A ball screw grows as it warms, so its far end needs a support that holds it sideways and lets it slide lengthways. Heights from the axis's base, widths from the screw's centreline, in mm.
- Sealed bearing 10 x 26 x 8, axis at height 35
- Stands at height 9 on a milled seat ±33 wide, between walls at ±40.8; M4 threads at ±28.5, two 4 mm dowels at ±22 standing 5 proud
- Carries the end of a cover: underside at 63 over ±27, sloping to 56.5 at ±40.5; M3 screws at ±15
- From outside, a key must reach four M4 screws on a 38 circle round the axis (30° either side of vertical, above and below), and a grease gun a nipple at the circle's top
- An overrunning carriage presses two 10 mm bumpers against it at ±27, height 30.5: about 1.7 kN together
- At most 12 along the axis; a plate or a cap closes the outer end
- 1,000 a year

The bearing's height above the foot decides how straight the screw runs, so foot and bore are milled in one set-up, from 6061-T6 plate. The block is 11 mm thick. The 26 mm bore goes right through without a shoulder, so the outer ring can slide.

The foot is 65 mm wide to stay on the seat. Above it the block widens to 79 mm through 7 mm radii and follows the cover's slope at the top.

Two M4 x 40 screws go down from the top, heads sunk to height 43. An overrun tips the block about its outer edge: 1.7 kN x 21.5 / 5.5 / 2 = 3.3 kN a screw, below the 5 kN proof load of class 8.8, even without help from the end plate. The dowel holes are 0.03 mm over size, so the block drops on by hand.

Four 5.5 mm holes pass the key and one of 8 mm the grease gun; at least 1.5 mm of metal remains between the largest and the bore.

The model, in build123d:

```python
"""Float block."""

import math
from build123d import *

UP = (0, 0, 1)
DOWN = (0, 0, -1)
AHEAD = (0, 1, 0)
SIDES = (-1, 1)
UNDER_PLANE = (Align.CENTER, Align.CENTER, Align.MAX)
PITCH = {3: 0.5, 4: 0.7, 5: 0.8}
CLEAR = {3: 3.4, 4: 4.5, 5: 5.5}
HEAD_BORE = {3: 6.2, 4: 8, 5: 10}
HEAD_DEPTH = {3: 3.5, 4: 4.5, 5: 6}
LEAD_IN = 0.5
DOWEL_PLAY = 0.03
AXIS_Z = 35
FLOAT_T = 11
SEAT_Z = 9
COVER_Z = 66
COVER_T = 3
COVER_FLAT = 27
COVER_EDGE_Z = 59
COVER_EDGE_T = 2.5
COVER_SCREW_X = 15
CORE_HALF = 39.5
DOWEL_DEPTH = 7
NUT_PCD = 38
NUT_HOLES = [(NUT_PCD / 2 * math.cos(math.radians(a)), NUT_PCD / 2 * math.sin(math.radians(a))) for a in (60, 120, 240, 300)]
KEY_WAY, GREASE_WAY = 5.5, 8  # holes in line with the four M4 screws on the circle and with the nipple
FLOAT_D = 26
END_FOOT, END_WAIST_Z, END_WAIST_R, END_SCREW_X, END_DOWEL_X, END_SEAT_Z, COVER_THREAD = 32.5, 14, 7, 28.5, 22, 43, 8


def facing(point, out=UP):
    """A place on a face; its z points out of the metal."""
    return Plane(point, z_dir=out).location


def mouths(points, out=UP):
    return Locations(*[facing(p, out) for p in points])


def on_axis(points, y, x=0):
    """Points about the screw's axis, on the face at y."""
    return [(x + a, y, AXIS_Z + b) for a, b in points]


def both_sides(half):
    """A symmetric outline from its right half, listed from the bottom up."""
    return half + [(-x, z) for x, z in reversed(half)]


def near(corners, points):
    return [v for v in corners if any(math.dist((v.X, v.Y), p) < 0.01 for p in points)]


def hole(d, depth):
    Cylinder(d / 2, depth, align=UNDER_PLANE, mode=Mode.SUBTRACT)


def countersink(d, depth):
    Cone(d / 2 - depth, d / 2, depth, align=UNDER_PLANE, mode=Mode.SUBTRACT)


def seat(d, depth):
    """A bore with its lead-in."""
    hole(d, depth)
    countersink(d + 2 * LEAD_IN, LEAD_IN)


def tapped(d, depth):
    """A blind thread; the tap drill goes two pitches deeper."""
    hole(d, depth)
    hole(d - PITCH[d], depth + 2 * PITCH[d])


def reamed(d, depth):
    """A blind dowel hole; the drill goes 1 deeper."""
    seat(d, depth)
    hole(round(d) - 0.2, depth + 1)


def counterbored(d, through, depth=None):
    hole(CLEAR[d], through)
    hole(HEAD_BORE[d], depth or HEAD_DEPTH[d])


def block_outline():
    with BuildSketch() as outline:
        Polygon(*both_sides([(END_FOOT, SEAT_Z), (END_FOOT, END_WAIST_Z), (CORE_HALF, END_WAIST_Z + CORE_HALF - END_FOOT),
                             (CORE_HALF, COVER_EDGE_Z - COVER_EDGE_T), (COVER_FLAT - 1, COVER_Z - COVER_T)]), align=None)
        fillet(near(outline.vertices(), [(side * END_FOOT, END_WAIST_Z) for side in SIDES]), END_WAIST_R)
    return outline.sketch


def block_row(thick, x, z):
    return [(side * x, thick / 2, z) for side in SIDES]


def end_block(thick):
    """The block before its bore and the holes for key and grease gun: y = 0 is the outer face, and the carriage's bumpers meet the inner one."""
    top = COVER_Z - COVER_T
    with BuildPart() as block:
        extrude(Plane.XZ * block_outline(), thick, dir=AHEAD)
        with mouths(block_row(thick, END_SCREW_X, top)):
            counterbored(4, top - SEAT_Z, top - END_SEAT_Z)
        with mouths(block_row(thick, COVER_SCREW_X, top)):
            tapped(3, COVER_THREAD)
        with mouths(block_row(thick, END_DOWEL_X, SEAT_Z), DOWN):
            reamed(4 + DOWEL_PLAY, DOWEL_DEPTH)
    return block.part


with BuildPart() as block:
    add(end_block(FLOAT_T))
    with mouths([(0, FLOAT_T, AXIS_Z)], AHEAD):
        seat(FLOAT_D, FLOAT_T)
    with mouths(on_axis(NUT_HOLES, FLOAT_T), AHEAD):
        hole(KEY_WAY, FLOAT_T)
    with mouths(on_axis([(0, NUT_PCD / 2)], FLOAT_T), AHEAD):
        hole(GREASE_WAY, FLOAT_T)

result = block.part
```
